Two air pipes must point down at circuit boards that pass below a sheet shelf. We need their holder.

Origin: the shelf's top at its front edge, midway between the pipes; x to the right, y to the rear. Both pipes rise to the rear at 45 degrees, through points 51.5 mm ahead of the edge and 47 above the shelf. The right one, 14 mm thick, is at x = 15; the left one, 10 mm, at x = -15. The fitter must be able to slide and turn each pipe to aim its nozzle, then fix it.

The shelf has M4 threads at x = -15 and 15, 22.5 mm behind the edge. Another device starts at x = 28. Nothing may hang below the shelf, because boards pass there.

A hand working the left pipe's cock pushes with about 20 N, 110 mm up the pipe. 40 a year.

The pipes cross in front of the shelf, so the holder leans out over its edge: a 10 mm foot on the shelf and a head tilted at 45 degrees, square to the pipes. It is one piece of 6061-T6, 52 mm wide, milled from a block. A folded bracket would need separate clamps to guide the pipes.

The head is 24 mm thick, which guides each pipe over more than one and a half diameters. Bores of 14.5 and 10.5 mm let the pipes slide and turn. An M5 thread from the head's upper face meets each bore, for a set screw that fixes the pipe once it is aimed.

Strength is no issue: 20 N at some 125 mm is 2.5 N m, about 3.5 MPa in the 10 mm foot between its screw holes. A 10 mm fillet joins neck and foot. Two 4.5 mm holes take the M4 screws.

CAD program (build123d, mm):

```python
"""Blow holder."""

from functools import cache
from math import cos, radians, sin
from build123d import *

SHELF_Z = 990
SHELF_T = 3
BLOW_XS, BLOW_AT, BLOW_ANGLE, BLOW_DS = (-88, -118), (450, 1040), 45, (14, 10)
CLEARANCE = {3: 3.4, 4: 4.5, 5: 5.5, 6: 6.6, 8: 9.0}
UP = (0, 0, 1)
RIGHT = (1, 0, 0)
BACK = (0, 1, 0)
CUT = Mode.SUBTRACT
HANGING = (Align.CENTER, Align.CENTER, Align.MAX)


def at(point, up=UP, along=None):
    """A place whose z points out of the face that a hole enters or a screw bears on."""
    return Plane(origin=point, x_dir=along, z_dir=up).location


def on_top(points, z):
    return [Pos(x, y, z) for x, y in points]


def drill(places, d, depth):
    with Locations(*places):
        Cylinder(d / 2, depth, align=HANGING, mode=CUT)


def sweep_along(axis, sketch, ends, mode=Mode.ADD):
    """Extrudes a sketch drawn in (y, z), (x, z) or (x, y) along X, Y or Z."""
    plane, way = {"X": (Plane.YZ.offset(ends[0]), RIGHT), "Y": (Plane.XZ.offset(-ends[0]), BACK), "Z": (Plane.XY.offset(ends[0]), UP)}[axis]
    extrude(plane * sketch, ends[1] - ends[0], dir=way, mode=mode)


def prism(axis, points, ends, mode=Mode.ADD):
    with BuildSketch() as outline:
        Polygon(*points, align=None)
    sweep_along(axis, outline.sketch, ends, mode)


def within(ends, by):
    return ends[0] + by, ends[1] - by


SHELF_TOP = SHELF_Z + SHELF_T
HOLDER_FOOT_SCREWS = [(x, 524) for x in BLOW_XS]
BLOW_WAY = Vector(0, cos(radians(BLOW_ANGLE)), sin(radians(BLOW_ANGLE)))
BLOW_ACROSS = Vector(0, -BLOW_WAY.Z, BLOW_WAY.Y)
BLOW_ORIGIN, BLOW_HEAD = Vector(0, BLOW_AT[0], BLOW_AT[1] - SHELF_TOP), (12, 15)


@cache
def make_blow_holder():
    """Stands on the shelf (z = 0) and holds two pipes. The brief's origin is at x = -103, y = 501.5 here."""
    along, across = BLOW_HEAD
    head = [BLOW_ORIGIN + BLOW_WAY * a + BLOW_ACROSS * across for a in (along, -along)]
    drop = lambda p, z: (p.Y + (p.Z - z) * BLOW_WAY.Z / BLOW_WAY.Y, z)
    with BuildPart() as holder:
        prism("X", [(head[0].Y, head[0].Z), (head[1].Y, head[1].Z), drop(head[1], 0), (538, 0), (538, 10), drop(head[0], 10)], within(BLOW_XS[::-1], -11))
        fillet(holder.edges().filter_by(Axis.X).sort_by_distance((sum(BLOW_XS) / 2, *drop(head[0], 10)))[0], 10)
        for x, d in zip(BLOW_XS, BLOW_DS):
            drill([at(BLOW_ORIGIN + Vector(x, 0, 0) + BLOW_WAY * along, BLOW_WAY)], d + 0.5, 2 * along)
            drill([at(BLOW_ORIGIN + Vector(x, 0, 0) + BLOW_ACROSS * across, BLOW_ACROSS)], 5, across)
        drill(on_top(HOLDER_FOOT_SCREWS, 10), CLEARANCE[4], 10)
    return holder.part


result = make_blow_holder()
```
